This latch keeps a hospital trolley's side rail up. It turns on a 12 mm pin, the datum, and must hold a roller, 24 mm across and 14 wide, whose centre lies 98.9 mm along. Someone leaning on the rail pulls the roller away along that line with 2.7 kN. A coil spring 10 mm across pushes the latch toward the roller, 50 mm along and 26.5 mm below the line. A release paddle is pinned on with two 4 mm pins, one 1.4 mm along and 17.4 below the line, the other 6.2 along and 26.2 below. While the rail is down, a fixed 6 mm pin, its centre 70 mm along and 1.7 below the line, just above the latch, must hold it ready to catch by itself. After 6.5 degrees of release it must stop against a 12 mm pin, which at rest lies 120 mm along and 39 below. 400 a year.

A flat hook does all of this, so the latch is cut by laser from 6 mm plate. It passes under the roller and rises behind it to 3 mm past the centre. The hook's face leans 2 degrees toward the roller, so a pull doesn't push it open.

Under the roller the section is 14.5 mm deep, and its middle lies 19 mm off the line of pull. Bending gives 2,700 × 19.25 / 210 = 247 MPa and the direct pull adds 31. Mild steel would yield there; quenched and tempered 42CrMo4 holds. A 10 mm radius at the hook's root eases the corner.

The nose's upper side is a ramp at 46 degrees to the line. When the rail is raised, the roller pushes the latch aside on it and drops in. On release the heel, a 40 degree slope on the nose's underside, meets the 12 mm pin and ends the swing.

A small tang centres the spring, and a lobe round the pivot carries the paddle's pins. The piece is tumbled and zinc plated.

The model, in build123d:

```python
"""Pawl. The spring holds its throat against the roller, with its hook behind it. While the rail is down it waits on its stop pin,
and the ramp on its nose lets the rail latch by itself. Pulled, its heel meets the 12 mm pin that ends the swing.
That pin's centre is the origin; the pawl's own pivot, the datum, lies at (87, 91)."""

import math
from build123d import *

Z = Vector(0, 0, 1)
PITCH = {3: 0.5, 4: 0.7, 5: 0.8, 6: 1, 8: 1.25, 10: 1.5, 12: 1.75}  # ISO metric coarse
PLATE = 6
PIN = 12
PIN_HOLE = 12.2


def polar(radius, angle):
    return Vector(radius * math.cos(math.radians(angle)), radius * math.sin(math.radians(angle)))


def bearing_of(way):
    return math.degrees(math.atan2(way.Y, way.X))


ARM_GAP = 44
PAWL_PIVOT = Vector(87, 91)
SHAFT_AT = Vector(0, ARM_GAP)
LATCH_ROLLER_D = 24
PADDLE_PINS = (Vector(94, 65), Vector(94, 75))
PAWL_L = (SHAFT_AT - PAWL_PIVOT).length
PAWL_ANGLE = bearing_of(SHAFT_AT - PAWL_PIVOT)
PAWL_BACK = 26.5
SPRING_AT = 50
PAWL_SWING = 6.5
PAWL_TOP = 5
PAWL_STOP_AT = 70
HOOK_PLAY = 0.1
HOOK_TIP = 3
HOOK_UNDERCUT = 2
HEEL_ANGLE = 40
DRILLED = []


def outline(*corners):
    """A face in XY through corners (x, y) or (x, y, radius)."""
    points = [Vector(*tuple(c)[:2]) for c in corners]
    edges, ends = [], []
    for k, (corner, p) in enumerate(zip(corners, points)):
        radius = corner[2] if isinstance(corner, tuple) and len(corner) > 2 else 0
        a, b = (points[k - 1] - p).normalized(), (points[(k + 1) % len(points)] - p).normalized()
        half = math.acos(max(-1, min(1, a.dot(b)))) / 2
        ends.append((p + a * radius / math.tan(half), p + b * radius / math.tan(half)))
        if radius:
            edges.append(Edge.make_three_point_arc(ends[-1][0], p + (a + b).normalized() * (radius / math.sin(half) - radius), ends[-1][1]))
    edges += [Edge.make_line(a[1], b[0]) for a, b in zip(ends, ends[1:] + ends[:1]) if (a[1] - b[0]).length > 1e-6]
    face = Face(Wire(edges))
    return face if face.normal_at().Z > 0 else -face


def wrap(*circles):
    """The face that a band round circles (centre, radius) encloses; they are given counter-clockwise."""
    centres, radii = [Vector(*c) for c, _ in circles], [r for _, r in circles]
    ways = []
    for k in range(len(circles)):
        step = centres[(k + 1) % len(circles)] - centres[k]
        ways.append(bearing_of(step) - math.degrees(math.acos((radii[k] - radii[(k + 1) % len(circles)]) / step.length)))
    edges = []
    for k, (c, r) in enumerate(zip(centres, radii)):
        sweep, n = (ways[k] - ways[k - 1]) % 360, (k + 1) % len(circles)
        edges.append(Edge.make_three_point_arc(*(c + polar(r, ways[k - 1] + sweep * f) for f in (0, 0.5, 1))))
        edges.append(Edge.make_line(c + polar(r, ways[k]), centres[n] + polar(radii[n], ways[k])))
    return Face(Wire(edges))


def hole(d, depth, spots, into=Z, tap=False, blind=False, ream=False, sink=0, fine=0):
    """Machined holes. A blind thread is drilled two pitches deeper; sink is a 90 degree countersink's diameter, fine a fine thread's pitch."""
    for spot in spots:
        start = Plane(origin=Vector(*spot), z_dir=into)
        tools = [Solid.make_cylinder(d / 2, depth, start)]
        if tap and blind:
            tools.append(Solid.make_cylinder((d - PITCH[d]) / 2, depth + 2 * PITCH[d], start))
        if sink:
            tools.append(Solid.make_cone(sink / 2, 0, sink / 2, start))
        add(tools[0].fuse(*tools[1:]) if tools[1:] else tools[0], mode=Mode.SUBTRACT)
        DRILLED.append(dict(at=start.origin, into=Vector(into), d=d, depth=depth, tap=tap, blind=blind, ream=ream, sink=sink, fine=fine))


PAWL_PLACE = Pos(PAWL_PIVOT) * Rot(0, 0, PAWL_ANGLE)  # X runs from the pawl's pivot to the roller's centre, Y downward

r = LATCH_ROLLER_D / 2
hook = lambda y: (PAWL_L + r + HOOK_PLAY + y * math.tan(math.radians(HOOK_UNDERCUT)), y)
heel = (-PAWL_PIVOT).rotate(Axis.Z, -PAWL_ANGLE - PAWL_SWING) - polar(PIN / 2, 90 - HEEL_ANGLE)
heel_at = lambda y: (heel.X + (heel.Y - y) / math.tan(math.radians(HEEL_ANGLE)), y)
tang = [(SPRING_AT + 2.5, PAWL_BACK), (SPRING_AT + 2.5, PAWL_BACK + 6, 1), (SPRING_AT - 2.5, PAWL_BACK + 6, 1), (SPRING_AT - 2.5, PAWL_BACK)]
with BuildPart() as p:
    extrude(PAWL_PLACE * outline((0, -10), (45, PAWL_TOP, 30), (PAWL_STOP_AT + 8, PAWL_TOP, 8), (PAWL_L - r, r, 8), (*hook(r), r - 2), (*hook(-HOOK_TIP), 0.5), (hook(0)[0] + 3, -HOOK_TIP, 1),
                                 (*heel_at(r + 0.5), 1.5), (*heel_at(PAWL_BACK), 8), *tang, (SPRING_AT - 10, PAWL_BACK, 8), (0, 10)), PLATE)
    extrude(wrap((PAWL_PIVOT, 12), (PADDLE_PINS[0], 7)), PLATE)
    hole(PIN_HOLE, PLATE, [PAWL_PIVOT], ream=True)
    hole(4, PLATE, PADDLE_PINS)

result = p.part
```
